The fuel tank of our generator set lies in the skid, under the machines. This job is its floor and long sides; ends, baffles and lid are separate plates.

With x from the skid's middle and z from the ground, the neighbours are these. The tank rests on two fork tunnels, 254 mm wide, whose tops are at z 100, at x -220 and 1,000. The lid covers x -1,000 to 1,600 with its underside at z 335. The 3 mm end plates are centred at x -992 and 1,592, the baffles at -400, 140, 680 and 1,220. The skid's side plates leave 1,388 mm between them; the lid fills that width and is welded to both.

It must hold 775 L of diesel with 31 L of air above, and stay tight through years of lifting and road transport. The tank is finished and leak-tested before the skid is built round it. 120 a year.

Fuel and air need 806 L. Between the end plates there are 2,581 mm, and under the lid 232 mm, so the tank must be at least 806,000,000 / (2,581 × 232) = 1,346 mm wide inside. I make it 1,354. Outside that is 1,360 mm, which leaves 14 mm to each side plate, so of the welded tank only the lid's edges must fit the skid.

Floor and both sides are one sheet of 3 mm S235, laser-cut and folded up twice. The long lower edges, which always stand in fuel, then have no seam that could leak.

The widest stretch of floor between an end and a baffle is 589 mm. A full tank presses with 0.0019 N/mm², and 0.0019 × 589² / 12 / 1.5 gives about 37 MPa.

The tray is 2,600 mm long, as long as the lid. It runs 6.5 mm past each end plate, which leaves a ledge for a fillet weld from outside.

CAD program (build123d, mm):

```python
"""Tank tray. x is from the skid's middle, z from the tray's underside, which lies 100 above the ground."""

import math
from build123d import *

FORK_H = 100
TANK_X, TANK_Y, TANK_TOP, TANK_T = (-1000, 1600), 680, 335, 3
T = 2
WAY = {"x": Vector(1, 0, 0), "y": Vector(0, 1, 0), "z": Vector(0, 0, 1)}
X, Y, Z = WAY.values()


def rounded(points, radii, closed):
    """The lines and arcs through corners with these radii."""
    corners = []
    for k, (p, r) in enumerate(zip(points, radii)):
        if r:
            a, b = (points[k - 1] - p).normalized(), (points[(k + 1) % len(points)] - p).normalized()
            half = math.radians(a.get_angle(b)) / 2
            corners.append([p + a * (r / math.tan(half)), p + (a + b).normalized() * (r / math.sin(half) - r), p + b * (r / math.tan(half))])
        else:
            corners.append([p])
    edges = []
    for corner, following in zip(corners, corners[1:] + corners[:closed]):
        if len(corner) == 3:
            edges.append(Edge.make_three_point_arc(*corner))
        if (following[0] - corner[-1]).length > 1e-6:
            edges.append(Edge.make_line(corner[-1], following[0]))
    return Wire(edges)


def outline(corners):
    """A sketch inside corners (u, v) or (u, v, radius)."""
    return Face(rounded([Vector(c[:2]) for c in corners], [c[2] if len(c) > 2 else 0 for c in corners], True))


def folded(path, t=T, r=T):
    """The section of a folded sheet that lies to the left of path; r, or a corner's third number, is the inside radius."""
    points = [Vector(p[:2]) for p in path]
    lefts = [Z.cross(b - a).normalized() for a, b in zip(points, points[1:])]
    face, back = [], []
    for given, p, a, b in zip(path, points, lefts[:1] + lefts, lefts + lefts[-1:]):
        turn, inside = a.cross(b).Z, given[2] if len(given) > 2 else r
        q = p + (a + b) * (t / (1 + a.dot(b)))
        face.append((p.X, p.Y, inside + t * (turn > 0) if abs(turn) > 1e-9 else 0))
        back.append((q.X, q.Y, inside + t * (turn < 0) if abs(turn) > 1e-9 else 0))
    return outline(face + back[::-1])


def channel(w, h, t, r):
    """A channel with its back on v = 0 and its legs toward +v, or toward -v if h is negative."""
    path = [(-w / 2, h), (-w / 2, 0), (w / 2, 0), (w / 2, h)]
    return folded(path if h > 0 else path[::-1], t, r)


def prism(sketch, axis, start, end, mode=Mode.ADD, at=Location()):
    """Extrudes a sketch, or several, along an axis. Their u, v are y, z along x; x, z along y; x, y along z."""
    plane = {"x": Plane.YZ.offset(start), "y": Plane.XZ.offset(-start), "z": Plane.XY.offset(start)}[axis]
    faces = [at * plane.location * face for face in (sketch if isinstance(sketch, list) else [sketch])]
    extrude(faces, end - start, dir=way_of(at, WAY[axis]), mode=mode)


def way_of(place, way=Z):
    return (place * Pos(way)).position - place.position


with BuildPart() as tray:
    prism(channel(2 * TANK_Y, TANK_TOP - FORK_H, TANK_T, TANK_T), "x", *TANK_X)

result = tray.part
```
